- Eight per machine, 96 a year: each holds up a sheet guard over a toothed drive belt, low on a machine base.
- Datum: the inner face of an 80 mm high base tube with 12 mm corner radii. Distances run out from this face, heights from the tube's top.
- The guard's foot is flat and lies 12 mm below the tube's top, between 218 and 252 mm out. One M5 screw from above holds it at 238 mm.
- Between tube and guard, a belt clamp travels lengthwise across the bracket. Its underside is 34 mm above the plane of the guard's foot.
- Load: half of a 5.3 kg guard, and 200 N when someone leans on it.
- The base is welded and painted. Dry hall with swarf.

The belt clamp passes overhead, so the support has to reach out low and flat. A plain bar does that: 40 × 8 mm bright flat in S235, sawn to 250 mm and welded end-on to the tube. Its top is level with the guard's foot, which leaves the clamp its full 34 mm. It also starts just where the tube's corner radius ends, so the bar's whole end meets flat metal; only the weld along its top runs onto the start of the radius.

With 226 N at the screw, 238 mm out, the root sees 53.8 N·m on a section modulus of 427 mm³. That is 126 MPa, and the bar sinks by about 2.8 mm at the screw, which a guard can stand. A folded sheet bracket would be lighter but needs a flange and more work.

The M5 thread is cut straight into the 8 mm bar, 12 mm from its end. It is drilled in a jig after welding, so that the holes of neighbouring brackets line up with the guard.

CAD program (FreeCAD, mm):

```python
"""Guard bracket. It stands out along x from the tube's inner face, x = 0; z = 0 is the bar's top, 12 below the tube's top."""

import FreeCAD as App
import Part
from FreeCAD import Vector

Z = Vector(0, 0, 1)

SQUARE_TUBE = (80, 80, 8)
SIDE_X = 1690
HALF_TUBE = SQUARE_TUBE[0] / 2
BRACKET_W, BRACKET_T, BRACKET_L = 40, 8, 250
GUARD_SCREW_X = SIDE_X - HALF_TUBE - BRACKET_L + 12
SHORT_TRAY_BOLTS_D = 5

length = BRACKET_L
screws = [SIDE_X - HALF_TUBE - GUARD_SCREW_X]

p = Part.makeBox(length, BRACKET_W, BRACKET_T, Vector(0, -BRACKET_W / 2, -BRACKET_T))
for x in screws:
    p = p.cut(Part.makeCylinder(SHORT_TRAY_BOLTS_D / 2, BRACKET_T, Vector(x, 0, 0), -Z))

result = p
Part.show(result)
```
